A small waterproof servo needs a lid under its electronics, 10,000 a year. It closes a case of 40 × 20 mm, whose corners are cut by 2 mm at the motor end and rounded to 4 mm at the lead end, and must keep water out at 1 m depth. Depths are from the joint face, places from the middle.

A circuit board with round ends of 7.6 mm radius, centred 9.75 mm either side of the middle, has its underside at 4.2 mm and needs 1.5 mm below that for parts. Its power stage sheds heat into the lid through a soft pad. The case has a spigot 0.7 mm long, with 9.25 mm end radius about the same centres, which presses on a 0.7 mm O-ring. Four M2 screws at 35 × 15 mm clamp the lid; their heads are 3.8 mm across and 2 mm high, sit on 0.5 mm O-rings and mustn't stand proud. The lid may be up to 8 mm deep, in black that doesn't chip.

The lid has to pass heat and hold a colour that won't chip, which points to aluminium 6061-T6, milled and anodised black all over. It is 6.5 mm deep: 5.7 mm of room for board and parts, and a 0.8 mm floor. Water at 1 m presses with only 0.01 MPa, so a floor 16 mm wide is hardly loaded.

The spigot enters a rebate with 0.03 mm of play at each side, which locates the lid. The O-ring lies in a groove in the rebate's floor and is squeezed to 0.58 mm, 17%. The rebate passes inside the screws and leaves 0.72 mm of wall along the sides, or 0.55 mm at its flared mouth.

Screw heads sink into recesses 2.4 mm deep, so they end 0.4 mm below the flat underside, and the servo can lie on its lid. The recesses run out diagonally at the corners, where the bevel bares the heads: they stand out of it by up to 0.9 mm. Each has a 3.2 mm seat, 0.4 mm deep, for its O-ring. The bottom edge has a 1.8 mm bevel, which still leaves 0.7 mm beside the room's lower corner. But with it the lid misses the need that no head stands proud: the bevel must shrink to 0.4 mm, so that it ends where the heads begin. At the rounded corners they then pass the side by 0.02 mm, which is less than a head's tolerance.

The part in FreeCAD (millimetres):

```python
"""Bottom cover. z runs up from its flat underside, so the joint face is at 6.5; x runs toward the motor end."""

import FreeCAD as App
import Part
from FreeCAD import Vector
from math import copysign, radians, tan

LENGTH, WIDTH = 40, 20
CORNER_CUT, CORNER_R = 2, 4  # chamfered at the motor end, round at the lead end
LOWER_JOINT = 6.5
BEVEL = 1.8
SCREW_X = 35
SCREW_Y = 15
SCREW_HOLE = 2.2
RECESS_W, RECESS_DEPTH = 4.4, 2.4
SCREW_SEAL_SEAT = 3.2
SCREW_SEAL_DEPTH = 0.4
SCREWS = [(a * SCREW_X / 2, b * SCREW_Y / 2) for a in (-1, 1) for b in (-1, 1)]
LEAD_IN = 0.3
LEAD_IN_ANGLE = 30
FLARE = LEAD_IN * tan(radians(LEAD_IN_ANGLE))
OUTPUT_X = -9.75
ROOM_R = 8
GEAR_ROOM_R = 8.45
FLOOR = 0.8
TONGUE_W, TONGUE_H, TONGUE_PLAY = 0.8, 0.7, 0.03  # the tongue is the case's spigot: it enters the rebate and locates the lid, and its end squeezes the O-ring
TONGUE_R = GEAR_ROOM_R + TONGUE_W
REBATE_R, REBATE_DEPTH = TONGUE_R + TONGUE_PLAY, TONGUE_H + 0.1
SEAL_ROOM = 0.58
SEAL_GROOVE_W = 0.8
SEAL_GROOVE_DEPTH = TONGUE_H + SEAL_ROOM
Z = Vector(0, 0, 1)


def case_block():
    block = Part.makeBox(LENGTH, WIDTH, LOWER_JOINT, Vector(-LENGTH / 2, -WIDTH / 2, 0))
    corners = [e for e in block.Edges if e.BoundBox.ZLength > LOWER_JOINT / 2 and e.CenterOfMass.x > 0]
    block = block.makeChamfer(CORNER_CUT, corners)
    corners = [e for e in block.Edges if e.BoundBox.ZLength > LOWER_JOINT / 2 and e.CenterOfMass.x < 0]
    return block.makeFillet(CORNER_R, corners)


def slot(a, b, r):
    """A round-ended face about the centres a and b."""
    along = (b - a).normalize()
    tip = along * r
    side = Vector(-along.y, along.x, 0) * r
    outline = [
        Part.LineSegment(a - side, b - side),
        Part.Arc(b - side, b + tip, b + side),
        Part.LineSegment(b + side, a + side),
        Part.Arc(a + side, a - tip, a - side),
    ]
    return Part.Face(Part.Wire([c.toShape() for c in outline]))


def oval(r, z):
    """A round-ended outline, about the two centres 9.75 either side of the middle."""
    return slot(Vector(OUTPUT_X, 0, z), Vector(-OUTPUT_X, 0, z), r)


def recess_outline(x, y):
    """The recess for the screw head at x, y runs out diagonally."""
    return slot(Vector(x, y, 0), Vector(x + copysign(3, x), y + copysign(3, y), 0), RECESS_W / 2)


def rebate(z):
    """The room of a rebate, with its lead-in and its seal groove, under the joint face at z."""
    lip, ledge, floor = REBATE_R - SEAL_GROOVE_W, z - REBATE_DEPTH, z - SEAL_GROOVE_DEPTH
    points = [(0, z), (0, ledge), (lip, ledge), (lip, floor), (REBATE_R, floor), (REBATE_R, z - LEAD_IN), (REBATE_R + FLARE, z), (0, z)]
    section = Part.Face(Part.makePolygon([Vector(OUTPUT_X, y, h) for y, h in points]))
    side = section.extrude(Vector(-2 * OUTPUT_X, 0, 0))
    end = section.revolve(Vector(OUTPUT_X, 0, 0), Z, 180)
    half = side.fuse(end)
    return half.fuse(half.rotated(Vector(0, 0, 0), Z, 180)).removeSplitter()


cover = case_block()
cover = cover.makeChamfer(BEVEL, [e for e in cover.Edges if e.CenterOfMass.z < 0.01])
for x, y in SCREWS:
    cover = cover.cut(recess_outline(x, y).extrude(Vector(0, 0, RECESS_DEPTH)))
for x, y in SCREWS:
    seat = Vector(x, y, RECESS_DEPTH)
    cover = cover.cut(Part.makeCylinder(SCREW_HOLE / 2, LOWER_JOINT, seat))
    cover = cover.cut(Part.makeCylinder(SCREW_SEAL_SEAT / 2, SCREW_SEAL_DEPTH, seat))
cover = cover.cut(oval(ROOM_R, FLOOR).extrude(Vector(0, 0, LOWER_JOINT)))
cover = cover.cut(rebate(LOWER_JOINT))

result = cover.removeSplitter()
Part.show(result)
```
